A robot's slewing axis is read by an encoder whose pinion, module 3 with 24 teeth, runs on a fixed wheel of 96 teeth; this part holds the encoder in the gear case's deck and must let a fitter set the mesh to 0.02 mm of play, with at least 0.2 mm of travel either way. Measured from the deck's seat face, the deck has a 90 mm bore 13 deep in a recess 124 across, and four M5 threads on a 109 mm circle. The bore's axis stands 1 mm from the encoder's nominal axis, square to the line between wheel and pinion. The four threads are evenly spaced round the bore's axis; seen from above, one lies 16.5° clockwise from the direction in which the encoder's axis stands off the bore's. The encoder has a 58 mm body, a 36 mm spigot 10 long and three M4 threads on a 48 mm circle, and its mounting face must lie 18 mm below the deck's seat. It weighs 0.3 kg. Forty are needed a year.

Since the deck's bore is 1 mm off the encoder's place, turning the holder can do the setting. The encoder's 36 seat is bored 1 off the centre of the 90 spigot. Slots for the four M5 screws allow 15° each way, which moves the pinion by 1 × sin 15° = 0.26 into or out of mesh. Tightening the screws locks it.

The form is a cup, because the encoder's face lies 18 below the deck. Its 76 bore clears the 58 body, and leaves a wall of 7. The floor is also 7 thick and takes three M4 countersunk screws from below, so no heads stand out toward the pinion. The flange is 122 across and 8 thick.

Aluminium 6061 is ample for a 0.3 kg encoder. The cup is turned; only the eccentric seat and the slots are milled.

The model, in OpenSCAD:

```openscad
// Sensor cup.

$fn = 192;

eps = 0.1;

FIT = 0.04;  // off the spigot that enters a bore
M4 = 4;
M4_CLEARANCE = 4.5;
CONE = 2.24;  // head of an ISO 10642 screw, in diameters

PINION_ANGLE = 51;
DECK_TOP = 345;
SEAT_Z = DECK_TOP - 1;
SEAT_BORE = 90;
SEAT_PCD = 109;
ECCENTRIC = 1;
SET_ANGLE = 15;
SEAT_FLANGE = 122;
SENSE_OFF = polar(ECCENTRIC, 180 - PINION_ANGLE);
SENSOR_FLOOR = 326;
SENSOR_SCREWS = circle_of(48, 3);

floor_z = SENSOR_FLOOR - SEAT_Z;
floor_thickness = 7;
flange_thickness = 8;
cup_bore = 76;

function polar(r, angle) = [r * cos(angle), r * sin(angle)];

function circle_of(pcd, count, start = 0) =
    [for (k = [0 : count - 1]) polar(pcd / 2, start + 360 * k / count)];

// A seat with a lead-in, down from z = 0.
module bore(d, depth, lead = 0.5) {
    translate([0, 0, -depth - eps])
        cylinder(d = d, h = depth + 2 * eps);
    translate([0, 0, -lead])
        cylinder(r1 = d / 2, r2 = d / 2 + lead + eps, h = lead + eps);
}

// A screw hole up from z = 0, with its head at the bottom.
module countersink(m, clearance, depth) {
    sink = (CONE * m - clearance) / 2;
    translate([0, 0, -eps]) {
        cylinder(d = clearance, h = depth + 2 * eps);
        cylinder(r1 = CONE * m / 2 + eps, r2 = clearance / 2, h = sink + eps);
    }
}

// Slot about z for a screw of a flange that is turned so far each way to set it.
module arc_slot(r, half, width) {
    n = 48;
    polygon([
        for (k = [1 : n - 1]) polar(r + width / 2, -half + 2 * half * k / n),
        for (k = [0 : n]) polar(r, half) + polar(width / 2, half + 180 * k / n),
        for (k = [1 : n - 1]) polar(r - width / 2, half - 2 * half * k / n),
        for (k = [0 : n]) polar(r, -half) + polar(width / 2, 180 - half + 180 * k / n)
    ]);
}

module sensor_cup_section() {
    bottom = floor_z - floor_thickness;
    spigot = (SEAT_BORE - FIT) / 2;
    rim = SEAT_FLANGE / 2;
    inside = cup_bore / 2;
    top = flange_thickness;
    polygon([
        [0, bottom],
        [spigot - 1, bottom], [spigot, bottom + 1],
        [spigot, 0],
        [rim, 0],
        [rim, top - 0.5], [rim - 0.5, top],
        [inside + 0.5, top], [inside, top - 0.5],
        [inside, floor_z],
        [0, floor_z]
    ]);
}

module sensor_cup() {
    difference() {
        rotate_extrude() sensor_cup_section();

        translate([SENSE_OFF.x, SENSE_OFF.y, floor_z])
            bore(36, floor_thickness);

        for (k = [0 : 3])
            rotate([0, 0, 22.5 + 90 * k])
                translate([0, 0, -eps])
                    linear_extrude(flange_thickness + 2 * eps)
                        arc_slot(SEAT_PCD / 2, SET_ANGLE, 6);

        for (p = SENSOR_SCREWS)
            translate([p.x + SENSE_OFF.x, p.y + SENSE_OFF.y, floor_z - floor_thickness])
                countersink(M4, M4_CLEARANCE, floor_thickness);
    }
}

sensor_cup();
```
